Behind the roof of a small solar car a deck slopes down to the tail at 40°; it holds up the spoiler and must keep the 21 g motor from jumping straight up out of a seat 3.1 mm deep when the car falls. Its datum is the middle of the wall slots, on the deck's mid-plane: walls with inner faces 41 mm apart and outer faces 45 mm have slots 9.5 mm long for a 2 mm sheet. Two spoiler struts, 2 mm thick and 11 mm wide at the root, pass through 1 mm behind the datum and 9.8 mm either side of the centre, each pushing sideways with up to 18 N and twisting in the deck's plane with up to 110 N mm. The motor's axis runs across the car, 9.4 mm ahead of the datum along the deck's slope and 14.8 mm below it, square to the deck, and with its rubber band the motor is 27.2 mm across. Yearly need: 20,000, put together by hand.

One plate can do both jobs if it reaches far enough forward. The motor with its band has a radius of 13.6 mm and its axis lies 14.8 mm below the mid-plane, so a 2 mm sheet passes 0.2 mm above it. I run the front edge to 16 mm ahead of the datum, well past the point where the two come closest. Rising straight up, the can then meets wood after about 2 mm, before it clears its 3.1 mm seat.

The plate is laser-cut plywood. One tab on each side, with chamfered corners, fills the 9.5 mm wall slot and stands 0.5 mm proud outside.

Two closed slots take the struts. They are 1.92 mm wide, and their bulged ends bite 0.1 mm on the root's length, so the struts hold without glue. A side push of 18 N on 11 x 2 mm is 0.8 MPa, and the twist adds 110 / 40 = 2.8 MPa at the slot's ends. Behind the slots 3 mm of wood remains.

The model, in CadQuery:

```python
"""Rear deck. x runs down the slope toward the tail; the origin lies on the underside, 1 mm below the datum."""

import cadquery as cq

PLY = 2
PINCH = 0.08  # slots are this much narrower than the sheet, set on a test comb from each batch; the wood holds without glue
SLOT = PLY - PINCH
SLOT_RELIEF = 0.35  # the corners of a closed slot run on past its bulged ends
BITE = 0.1  # of those ends on the tab's length; the beam cuts both, so this grip holds on a thin sheet too
TAB_LEAD = 0.5  # chamfer on the corners of each tab
INNER = 20.5  # half the room between the side plates
OUTER = INNER + PLY
DECK_TAB, DECK_TAB_PROUD = 9.5, 0.5
DECK_FROM, DECK_TO = -16, 10  # its front lies 0.2 over the band, and keeps the motor from jumping out of its seat
STRUT_X = 1
STRUT_Y = 9.8
STRUT_ROOT_W = 11


def tabs(length, reach):
    """A pair of tabs that reach so far to each side along y, with a lead-in on their corners."""
    return cq.Workplane("XY").rect(length, 2 * reach).extrude(PLY).edges("|Z").chamfer(TAB_LEAD)


def tab_slot(length):
    """A closed slot for a tab. It pinches the sheet, and its bulged ends bite on the tab's length."""
    end, corner, half = (length - BITE) / 2, length / 2 + SLOT_RELIEF, SLOT / 2
    return (
        cq.Workplane("XY")
        .moveTo(-corner, -half)
        .lineTo(corner, -half)
        .threePointArc((end, 0), (corner, half))
        .lineTo(-corner, half)
        .threePointArc((-end, 0), (-corner, -half))
        .close()
        .extrude(PLY)
    )


deck = (
    cq.Workplane("XY")
    .center((DECK_FROM + DECK_TO) / 2, 0)
    .rect(DECK_TO - DECK_FROM, 2 * INNER)
    .extrude(PLY)
    .union(tabs(DECK_TAB, OUTER + DECK_TAB_PROUD))
)
for y in (-STRUT_Y, STRUT_Y):
    deck = deck.cut(tab_slot(STRUT_ROOT_W).translate((STRUT_X, y, 0)))

result = deck
```
